A small link that holds a circuit board upright behind a ferrite core until resin sets round them. Distances run rearwards from the core's flat back face.
- Core: a 5 mm through bore (± 2%) on the axis, 8 mm long, closed at the far end by the sensor's front wall. The ferrite must not be wedged.
- Two wire slots in the core begin 6.9 mm from the axis and must stay open.
- Board: 1 mm thick, its middle plane on the axis, front edge at 1 mm. That edge has a central notch, 5.4 mm wide and 3.5 mm deep.
- The core is pressed into liquid resin face down, and no air may stay in its bore.
- A light push along the axis while the resin cures; no load later.
- 50,000 a year.

Since the ferrite may not be wedged, a 4.8 mm peg goes into its bore with glue. In the smallest bore, 4.9 mm, it still has 0.05 mm a side. The peg is 3 mm long, and its shoulder rests on the core's back.

The body is 8 mm across, so it stays 2.9 mm inside the wire slots, and 4 mm high. Two slots, 1.2 mm wide and 3 mm deep, take the board on either side of a 5 mm web. The web fits the notch with 0.2 mm a side, and the slots' floors stop the board 1 mm from the core.

A hole runs right through, 2.4 mm wide at the board end. Without it the peg would shut air into the core's bore. The hole opens on both sides of the 1 mm board, whose notch ends 0.5 mm behind it, so the air can leave.

PBT-GF30 is moulded with the parting line at the shoulder.

The model, in FreeCAD:

```python
"""Board holder. Z runs forwards from its board end, z = 0; the core's back face lies at z = HOLDER_H."""

import math

import FreeCAD as App
import Part
from FreeCAD import Vector

DRAFT = 0.75
EDGE = 0.2
GLUE_GAP = 0.1
HOLDER_D, HOLDER_H, HOLDER_WEB, HOLDER_BORE = 8, 4, 5, 2.4
PEG_D, PEG_L = 4.8, 3
BOARD_T = 1
BOARD_GRIP = 3
BOARD_SLOT = BOARD_T + 2 * GLUE_GAP

slope = math.tan(math.radians(DRAFT))
top = HOLDER_H + PEG_L

holder = Part.makeCone(HOLDER_D / 2 - HOLDER_H * slope, HOLDER_D / 2, HOLDER_H)
peg = Part.makeCylinder(PEG_D / 2, PEG_L, Vector(0, 0, HOLDER_H))
holder = holder.fuse(peg).removeSplitter()
rim = [e for e in holder.Edges if abs(e.CenterOfMass.z - top) < 0.01]
holder = holder.makeChamfer(EDGE, rim)

bore = Part.makeCone(HOLDER_BORE / 2, HOLDER_BORE / 2 - top * slope, top)
holder = holder.cut(bore)

for x in (HOLDER_WEB / 2, -HOLDER_WEB / 2 - HOLDER_D):
    slot = Part.makeBox(HOLDER_D, BOARD_SLOT, BOARD_GRIP, Vector(x, -BOARD_SLOT / 2, 0))
    holder = holder.cut(slot)

result = holder.removeSplitter()
Part.show(result)
```
